- Carries one end of a gas strut that balances a cabinet's front cover. Two seats are on aluminium window guides, two on the inside of the cover's 1.5 mm steel sheet.
- Datum: the seat, and the plane S on which the strut pin's shoulder bears.
- Pin: axis 30 mm above the seat and parallel to it; shoulder 8 mm in diameter and 16 mm long; M6 thread reaching 11 mm behind S.
- The guide's face runs from 4 mm behind S to 29.5 mm in front. It has two holes for M4 screws, 18 mm in front of S and 32 mm apart along the strut.
- Load: up to 200 N at mid-shoulder. It acts along the seat with the cover shut, and nearly square to the cover's seat with it open.
- Free height above the seat: 44 mm.
- 1,200 a year.

An angle of 3 mm DC01 steel does for both seats: laser-cut, bent once, and powder-coated after all welding is done. On the guides it is screwed through two 4.5 mm holes. On the cover it is welded, and the holes stay unused. That saves a second part.

The upright leg is 50 mm wide and 38 mm high, which leaves 6 mm of the free height. The width lies along the strut, so with the cover shut the thrust bends the leg in its stiff direction. With the cover open, the force stands 9.5 mm off the middle of the leg: 200 x 9.5 / 65 = 29 MPa at the pin hole.

That hole is 6.6 mm, so the thread passes and the 8 mm shoulder seats on the steel. A fixed nut behind takes the thread. The foot is 29 mm long and stays on the guide's face.

CAD program (build123d, mm):

```python
"""Strut lug, standing on its seat at z = 0. The back of the upright leg is x = 0, so the plane S is x = 3."""

from itertools import pairwise
from math import cos, radians, sin
from build123d import *

SHEET = 1.5
PLATE = 3
LEAN = 9
FRONT_X = 755
GUIDE_T = 22
GUIDE_Y = 640
LUG_Y = 619
LUG_UP = 720
EYE = 30
BOTH = (-1, 1)
CLEAR = {3: 3.4, 4: 4.5, 5: 5.5, 6: 6.6, 8: 9}


def facing(x, h, rise=0, y=0):
    """A frame on a face that looks forward: x across, y up the face, z out of it."""
    return Location(Plane((x, y, h), x_dir=(0, 1, 0), z_dir=(cos(radians(rise)), 0, sin(radians(rise)))))


FRONT = facing(FRONT_X, 0, LEAN)
POST_LUGS = [FRONT * Pos(k * LUG_Y, LUG_UP, GUIDE_T) * Rot(0, 0, 90 - 90 * k) for k in BOTH]
LUG_SCREWS = [lug * Pos(GUIDE_Y - LUG_Y, k * 16, PLATE) for lug in POST_LUGS for k in BOTH]


def strip(path, width, t=SHEET, plane=Plane.XZ):
    """Adds sheet that is bent along a path, to an inside radius of one thickness. The metal lies left of the path."""
    face = [Vector(p) for p in path]
    left = [Vector(a.Y - b.Y, b.X - a.X).normalized() for a, b in pairwise(face)]
    back = [p + (m + n) * (t / (1 + m.dot(n))) for p, m, n in zip(face, left[:1] + left, left + left[-1:])]
    radii = [2 * t if m.cross(n).Z > 0 else t for m, n in pairwise(left)]
    with BuildSketch(plane) as section:
        Polygon(*face, *back[::-1], align=None)
        for corner, r in [*zip(face[1:], radii), *zip(back[1:], (3 * t - r for r in radii))]:
            fillet(section.vertices().sort_by_distance(corner)[0], r)
    extrude(section.sketch, width / 2, both=True)


def pierce(places, d, depth=8):
    with Locations(*places):
        Cylinder(d / 2, 2 * depth, mode=Mode.SUBTRACT)


def local(frame, places):
    return [frame.inverse() * place for place in places]


with BuildPart() as p:
    strip([(0, EYE + 8), (0, 0), (29, 0)], 50, PLATE)
    pierce([Pos(0, 0, EYE) * Rot(0, 90, 0)], CLEAR[6])
    pierce(local(POST_LUGS[0], LUG_SCREWS[:2]), CLEAR[4])

result = p.part
```
